Between a servo motor's encoder room and its die-cast lid lies a seal, needed 8,000 times a year. Sizes are from the middle of the room.

- The gap between lid and rim is fixed at 0.65 mm by feet on the lid. These stand outward of the M4 screws at (±29, ±44.6) and begin 1.4 mm inward of each screw's centre lines.
- The rim is 100 mm square outside, less up to 0.5 mm a side for draft, with flats 65.5 wide, corners relieved to radius 50, and side pockets that start at x = 40.4, y = 23.5.
- The room's mouth is an 89 mm circle joined with rectangles of 92 x 38 and 49 x 92 mm (wide x high), their corners rounded 3 mm and 5 mm.
- The lid is thin and must not bow.
- Dust and splashing water stay out; the motor runs warm for years.

A thin lid can't press a solid rubber sheet evenly, so I use a soft foam, closed-cell silicone sponge 1 mm thick. The 0.65 mm gap squeezes it by 35%. It is a flat shape, cut from sheet with a steel-rule die.

The outside is 0.5 mm inside the 100 mm square, which keeps it on the rim where draft has narrowed that. The inside follows the room's mouth, which leaves 3.5 mm of width along the flats.

The screws are the narrow places. Each corner is notched 2.2 mm round the screw, which clears the screw's 2 mm radius by 0.2 mm and the lid's foot by 0.8 mm. The room's 5 mm corner has its centre 10.16 mm from the screw's, so with the opening cut along the room's mouth, only 10.16 - 5 - 2.2 = 3.0 mm would remain beside the notch. I make the opening 46 mm wide there, with 3 mm corners, so the gasket overhangs the room by up to 1.5 mm a side and keeps 3.9 mm. Only 3.0 mm of that lies on the rim and seals: the overhang makes the strip stronger to handle, but the seal no wider.

The model, in build123d:

```python
"""Cover gasket."""

import math
from build123d import *

SQUARE = 100
LAND = 65.5  # width of each flat side
RELIEF_ROOT, RELIEF_R = 50, 20  # corner reliefs for the mounting bolts: depth from the axis, and radius
EDGE_R, LEDGE_R = 1.4, 1.2
TIE_Y = 29
WING_X, WING_Y, WING_R = 40.4, 23.5, 4.5  # pockets along the sides: where they start, and radius
ROOM_D, ROOM_WALL, ROOM_SIDE, ROOM_TOP, ROOM_R = 89, 4, 38, 49, 3  # encoder room
ROOM_TOP_R = 5  # the room's own corners at top and bottom; the gasket's opening has ROOM_R there
COVER_TIE_Y = 44.6
GASKET_T = 1
GASKET_INSET = 0.5
GASKET_NOTCH = 2.2
GASKET_TOP = 46
SIGNS = [(1, 1), (-1, 1), (-1, -1), (1, -1)]
COVER_TIES = [(i * TIE_Y, j * COVER_TIE_Y) for i, j in SIGNS]


def vertices_at(sketch, corners, radius):
    """The sketch's vertices at those corners that have this radius."""
    spots = [Vector(c[:2]) for c in corners if c[2:] == (radius,)]
    return [v for v in sketch.vertices() if any((Vector(v) - s).length < 1e-6 for s in spots)]


def contour(corners, plane=Plane.XY):
    """A face through corners; a third number rounds that corner."""
    with BuildSketch(plane) as sketch:
        Polygon(*[c[:2] for c in corners], align=None)
        for radius in sorted({c[2] for c in corners if len(c) > 2}):
            fillet(vertices_at(sketch, corners, radius), radius)
    return sketch.sketch


def body_outline(wings=False, top=0.0, inset=0.0):
    """Four flats and four corner reliefs; with wings, the side pockets too. top: stock on the upper flat."""
    half, land, centre = SQUARE / 2 - inset, LAND / 2 - inset, (RELIEF_ROOT + RELIEF_R) / math.sqrt(2)
    kink, root = centre - math.sqrt((RELIEF_R + inset) ** 2 - (centre - land) ** 2), (RELIEF_ROOT - inset) / math.sqrt(2)
    edge, hollow = EDGE_R - inset, EDGE_R + inset
    side = [(half, WING_Y - inset, edge), (WING_X - inset, WING_Y - inset, WING_R + inset),
            (WING_X - inset, land, LEDGE_R - inset)] if wings else [(half, land, edge)]
    quarter = [*side, (kink, land, hollow), (land, kink, hollow), (land, half, edge)]
    corners = [(i * x, j * y + top * (j * y == half), r) for i, j in SIGNS for x, y, r in quarter[::i * j]]
    with BuildSketch() as outline:
        with BuildLine():
            for (x0, y0, _), (x1, y1, _) in zip(corners, corners[1:] + corners[:1]):
                if x0 == x1 or y0 == y1:
                    Line((x0, y0), (x1, y1))
                else:
                    ThreePointArc((x0, y0), (math.copysign(root, x0), math.copysign(root, y0)), (x1, y1))
        make_face()
        for radius in sorted({c[2] for c in corners}):
            fillet(vertices_at(outline, corners, radius), radius)
    return outline.sketch


def corner_outline(x, y, radius, reach=15):
    """What lies beyond a screw at (x, y), out to the corner of its piece, rounded about the screw."""
    i, j = math.copysign(1, x), math.copysign(1, y)
    x0, y0, x1, y1 = x - i * radius, y - j * radius, x + i * reach, y + j * reach
    return contour([(x0, y0, radius), (x1, y0), (x1, y1), (x0, y1)][::round(i * j)])


def room_outline(top=ROOM_TOP, top_r=ROOM_TOP_R):
    """The mouth of the encoder room: it follows the outside, and leaves metal for the cover's screws."""
    with BuildSketch() as room:
        Circle(ROOM_D / 2)
        RectangleRounded(SQUARE - 2 * ROOM_WALL, ROOM_SIDE, ROOM_R)
        RectangleRounded(top, SQUARE - 2 * ROOM_WALL, top_r)
        fillet([v for v in room.vertices() if abs(Vector(v).length - ROOM_D / 2) < 1e-6], 1.5)
    return room.sketch


with BuildPart() as gasket:
    with BuildSketch():
        add(body_outline(wings=True, inset=GASKET_INSET))
        add(room_outline(GASKET_TOP, ROOM_R), mode=Mode.SUBTRACT)
        for x, y in COVER_TIES:
            add(corner_outline(x, y, GASKET_NOTCH), mode=Mode.SUBTRACT)
    extrude(amount=GASKET_T)

result = gasket.part
```
